- Function: join a robot's hip servo to the upper pivots of its thigh links. One plate stands on each side of the leg.
- Datum: the hip's pitch axis.
- Drive: a hub on that axis with a 15.96 mm spigot, 2.5 mm high, and four M4 screws on a 30 mm circle at 45 degrees. The servo stalls at 28 N m.
- Pivots: two ground pins of 7.985 mm, 50 mm below the axis, 37.5 mm ahead and behind. They must sit without play, as their spacing keeps the sole level.
- A washer 12 mm across is drawn onto each pin's end, against the plate's outer face.
- Worst load: 1.1 kN along the leg on one pin, at a hard landing.
- Low weight matters.
- 20 a year, dry.

Three holes in exact relation make this a milled plate. I use 7075, 4 mm thick.

The pin holes are reamed to 7.97 mm, so the 7.985 mm pins press in tight. At 1.1 kN the pressure in a hole is 1,100 / (8 × 4) = 34 MPa. The centre bore takes the hub's spigot, which centres the plate, while the four M4 screws carry the torque.

The outline is a rounded triangle: a 20 mm radius round the drive and 10 mm round each pin, enough for the washers. A window in the middle saves weight and leaves two side legs about 17 mm wide, tied by a 9 mm strip at the bottom. Even if one leg bent alone, with 660 N across it on a 36 mm lever, it would see about 125 MPa. 7075 yields near 500.

The bore and the pin holes have 0.3 mm lead-ins on one face for assembly.

The part in OpenSCAD (millimetres):

```openscad
// Hip plate.

$fn = 96;

SHORT_SIDE = 75;  // of the parallelograms
HIP_DROP = 50;  // hip axes to the thigh's upper pivots
CLEAR_4 = 4.5;
LEAD_IN = 0.3;
HORN_CIRCLE = 30;
HORN_PILOT = 16;
PIN_SEAT = 7.97;
PLATE = 4;
HORN_BOSS = 20;
PIVOTS = [-SHORT_SIDE / 2, SHORT_SIDE / 2];
eps = 0.01;

// A hole through the plate, chamfered at the top.
module lead_in_hole(diameter) {
    translate([0, 0, -eps])
        cylinder(d = diameter, h = PLATE + 2 * eps);
    translate([0, 0, PLATE - LEAD_IN])
        cylinder(r1 = diameter / 2, r2 = diameter / 2 + LEAD_IN + eps, h = LEAD_IN + eps);
}

module horn_holes(count = 4) {
    for (k = [0 : count - 1])
        rotate(45 + 360 * k / count)
            translate([HORN_CIRCLE / 2, 0])
                circle(d = CLEAR_4);
}

module window() {
    offset(r = 5)
        offset(delta = -5)
            polygon([[-29, -51], [29, -51], [15, -22], [-15, -22]]);
}

difference() {
    linear_extrude(PLATE)
        difference() {
            hull() {
                for (x = PIVOTS)
                    translate([x, -HIP_DROP])
                        circle(r = 10);
                circle(r = HORN_BOSS);
            }
            horn_holes();
            window();
        }

    lead_in_hole(HORN_PILOT);
    for (x = PIVOTS)
        translate([x, -HIP_DROP, 0])
            lead_in_hole(PIN_SEAT);
}
```
